A small lid hides the towing socket in a van's front bumper and must come off by hand and go back without tools, 400 a year, outdoors and under a washing hose. The opening, in 3 mm skin, is 72 x 62 mm with 14 mm corner radii, centred on the socket's axis, and the lid should lie flush in it: ahead of the socket's front face the skin's outside stands 20 mm at the centre, 16 mm at the top edge and 55 mm at the bottom edge, and it falls back about 13 mm from the inner to the outer side. A rubber plug sits in the socket's M16 thread, with a 5 mm bore reaching 14 mm in from that face and open at both ends; its head, 20 mm across, stands 1.5 mm ahead of the face. The skin ends 52 mm below the opening, and a hand can reach up behind it from there.

The rubber plug is the only thing here that can grip, so the lid carries a peg on its back. A formed sheet can't have a peg; that decides for injection moulding, in ASA for the weather.

The peg reaches 14 mm past the socket's face, the full depth of the bore. It tapers from 5.5 mm there to 5.2 mm at its tip. In a 5 mm rubber bore that is a light squeeze which a hand can overcome, and the taper also frees the peg from its mould. The flush face gives fingers no hold, so the hand reaches up under the skin's lower edge and pushes the lid off from behind.

The face copies the bumper's surface with a constant 3 mm wall, so it sits flush despite the steep slope at the bottom. The edge draws in by 1 degree toward the front, so that it leaves its mould. The visible gap is about 0.8 mm at the top and 1.5 mm at the bottom, where the lid stands further forward.

The peg alone wouldn't stop the lid at flush, though: the bore is open at its far end and the lid is smaller than the opening, so a firm push would send it about 10 mm too deep. The peg therefore has two crossed ribs, 20 mm across, from the lid's back to 1.5 mm ahead of the socket's face, where they stop on the plug's head. They have to be as wide as the head, because only its outer 2 mm has the socket's steel behind it; narrower ribs would push the plug into the thread. They are 1.4 mm thick at the stop and thicken by half a degree a side, to 1.8 mm at most where they meet the lid, so that they too leave the mould.

CAD program (CadQuery, mm):

```python
"""Tow cap. Flush with the skin round it; its edge is drafted toward the front. A peg on its back pushes into the plug of the towing socket, and two crossed ribs stop on the plug's head.

Drawn in the van's axes: X to the van's left, Y to the rear, Z up from the ground. The socket's axis lies at X = -183, Z = 302, and its front face at Y = -438."""

import math
import cadquery as cq

SIDE_X = 530  # half width at the belt
HEM_Z = 218
WALL = 3
BOND = 1
FLAT_TO = -20  # the side is flat back from here
NOSE = [  # height, foremost point, corner radius, radius of the bow, taper of the side
    (140, -494, 145, 1000, 4), (360, -492, 150, 1020, 4), (630, -474, 170, 1020, 4), (1000, -423, 205, 1000, 5)]
INSERT_X, INSERT_TOP, INSERT_LIP, TOW_X, TOW_Z = 410, 361, 266, -183, 302
FORWARD = cq.Vector(0, -1, 0)


def sin(degrees):
    return math.sin(math.radians(degrees))


def cos(degrees):
    return math.cos(math.radians(degrees))


def tan(degrees):
    return math.tan(math.radians(degrees))


def ease(a, b, v):
    """0 at a, 1 at b, level at both."""
    t = min(max((v - a) / (b - a), 0), 1)
    return t * t * (3 - 2 * t)


def steps(a, n, b):
    """From a to b in n even steps."""
    return [a + (b - a) * k / n for k in range(n)] + [b]


def faired(rows, v):
    """The row at v, on a fair curve through the given rows."""
    k = max(i for i in range(len(rows) - 1) if i == 0 or rows[i][0] <= v)
    p, a, b, q = rows[max(k - 1, 0)], rows[k], rows[k + 1], rows[min(k + 2, len(rows) - 1)]
    h = b[0] - a[0]
    t = (v - a[0]) / h
    return [a[i] + (b[i] - a[i]) * t * t * (3 - 2 * t) + h * t * (1 - t) * ((1 - t) * (b[i] - p[i]) / (b[0] - p[0]) - t * (q[i] - a[i]) / (q[0] - a[0])) for i in range(1, len(a))]


def plan(s, width, front, corner, bow, taper):
    """Half width and Y of the bow in plan. s: 2 where the corner ends, 3 in the middle of the van."""
    x, y = width - corner * cos(taper), FLAT_TO + corner * sin(taper) - front - bow
    along = -x * sin(taper) - y * cos(taper)
    run = -along + math.sqrt(along ** 2 - x * x - y * y + (bow - corner) ** 2)
    cx, cy = x - run * sin(taper), y - run * cos(taper)
    end = math.degrees(math.atan2(-cy, cx))
    a = end + (90 - end) * (s - 2)
    return bow * cos(a), front + bow - bow * sin(a)


def side_x(z):
    return SIDE_X - 30 * ease(620, 275, z)


def skin(s, z):
    """A point of the right half of the bow."""
    x, y = plan(s, side_x(z), *faired(NOSE, z))
    return cq.Vector(-x, y, z)


def stations(surface, us, vs):
    """Points of a surface with their outward normals."""
    return [[(p := surface(u, v), (surface(u + 1e-4, v) - p).cross(surface(u, v + 0.02) - p).normalized()) for u in us] for v in vs]


def net(row):
    """Control points of the cubic spline that runs through a row of points."""
    inner = [(b * 8 - a - c) / 6 for a, b, c in zip(row, row[1:], row[2:])]
    return [row[0], (row[0] * 2 + inner[0]) / 3, *inner, (row[-1] * 2 + inner[-1]) / 3, row[-1]]


def patch(surface, us, vs, depth):
    """The surface between those stations, depth below the outside, as one spline face."""
    rows = [net([p - n * depth for p, n in row]) for row in stations(surface, us, vs)]
    face = cq.Face.makeSplineApprox([[cq.Vector(x, y, 0) for y in (0, 1)] for x in (0, 1)])
    spline = face._geomAdaptor()
    spline.IncreaseDegree(3, 3)
    for knot in steps(0, len(us) - 1, 1)[1:-1]:
        spline.InsertUKnot(knot, 1, 1e-9)
    for knot in steps(0, len(vs) - 1, 1)[1:-1]:
        spline.InsertVKnot(knot, 1, 1e-9)
    for i, column in enumerate(zip(*rows), 1):
        for j, point in enumerate(net(column), 1):
            spline.SetPole(i, j, point.toPnt())
    return face.trim(0, 1, 0, 1)


def behind(face, pull, reach=700):
    return cq.Solid.extrudeLinear(face, pull * -reach)


def scoop(s, z):
    """The grey insert: hollow under the plate, with a lip that stands out at the hem."""
    p = skin(s, z)
    within = ease(0, 45, INSERT_X - 6 - (z - HEM_Z) * 0.25 - abs(p.x))
    return p + cq.Vector(0, within * (20 * ease(INSERT_TOP, 325, z) - 46 * ease(315, INSERT_LIP - 6, z)), 0)


TOW_SIZE = (72, 62)
TOW_GRID = (scoop, steps(2.25, 6, 2.78), steps(240, 16, 362))
TOW_Y = -438
PLUG_HEAD = (20, 1.5)  # diameter and height of the rubber plug's head

# they stop the lid at flush, and thicken toward it, so that they leave the mould
ribs = cq.Workplane("XZ")
growth = 2 * 40 * tan(0.5)
for width, height in ((PLUG_HEAD[0], 1.4), (1.4, PLUG_HEAD[0])):
    ribs = ribs.union(
        cq.Workplane("XZ", origin=(TOW_X, TOW_Y - PLUG_HEAD[1], TOW_Z))
        .rect(width, height)
        .workplane(offset=40)
        .rect(width + growth, height + growth)
        .loft()
    )

peg = cq.Solid.makeCone(2.6, 3.2, 50, cq.Vector(TOW_X, TOW_Y + 14, TOW_Z), FORWARD)

hollow = (
    cq.Workplane(obj=behind(patch(*TOW_GRID, 2 * WALL + BOND), FORWARD))
    .cut(ribs, clean=False)
    .cut(peg, clean=False)
)

outline = cq.Sketch().rect(TOW_SIZE[0] - 0.4, TOW_SIZE[1] - 0.4).vertices().fillet(13.8)

cap = (
    cq.Workplane("XZ", origin=(TOW_X, -420, TOW_Z))
    .placeSketch(outline)
    .extrude(90, taper=1)
    .intersect(cq.Workplane(obj=behind(patch(*TOW_GRID, WALL + BOND), FORWARD)), clean=False)
    .cut(hollow, clean=False)
)

result = cap.solids()
```
